A can conveyor crosses a packing machine and stands on the machine's low frame rails. Four of these legs carry it there.

Requirements, with heights from the top of the plate under the leg:
- The lower plate is 120 x 56 mm and the upper one 270 x 96 mm. Their facing surfaces are 538 mm apart.
- Legs stand in pairs, 224 mm between centres. A cross member joins each pair at 224 mm height, and a lengthwise one joins the pairs at 344 mm. Both are 40 mm square and need a flat face to weld to.
- Load for each leg: 500 N down and 200 N sideways at the top.
- Cans may be damp, and the stand is wiped down; no paint that can chip near food.
- 160 a year.

Damp cans and no paint point to 304 stainless. Flat faces for the cross members point to square tube, since a round leg would need every joining end coped.

I choose 40 x 40 x 2 mm. If the leg stood alone, 200 N at 538 mm would give 108 N m at its foot. With a section modulus of about 3.5 cm³ that is some 31 MPa, and the vertical load adds less than 2. The top would move about 0.8 mm, and the cross members reduce that.

The leg is sawn square to 538 mm and has no holes. The plate above closes its upper end, so water cannot get in from the top. After welding, the stand is passivated.

The model, in build123d:

```python
"""Rail leg."""

import math
from build123d import *

TUBE = 100
LOW_Z = 200
CAN_Z = 1015
SIDE_LOW = -165
LEG = 40
LEG_WALL = 2
LEG_R = 4
PLATE_T = 6
CAN_SEAT_Z = CAN_Z + SIDE_LOW - PLATE_T
SHOE_Z = LOW_Z + TUBE + PLATE_T
CUT = Mode.SUBTRACT


def tube(axis, length, w, h, wall, r, mitres=(0, 0)):
    """Hollow section from 0 to length on its axis; a mitre moves the cut along the axis as w grows."""
    plane = {"X": Plane.YZ, "Y": Plane.ZX, "Z": Plane.XY}[axis]
    extra = w if any(mitres) else 0
    with BuildSketch(plane.offset(-extra)) as section:
        RectangleRounded(w, h, r)
        RectangleRounded(w - 2 * wall, h - 2 * wall, r - wall, mode=CUT)
    extrude(section.sketch, amount=length + 2 * extra)
    if extra:
        for place, mitre, keep in ((0, mitres[0], Keep.TOP), (length, mitres[1], Keep.BOTTOM)):
            split(bisect_by=Plane(plane.z_dir * place, z_dir=plane.z_dir - plane.x_dir * math.tan(math.radians(mitre))), keep=keep)


length = CAN_SEAT_Z - SHOE_Z
mitres = (0, 0)

with BuildPart() as part:
    tube("Z", length, LEG, LEG, LEG_WALL, LEG_R, mitres)

result = part.part
```
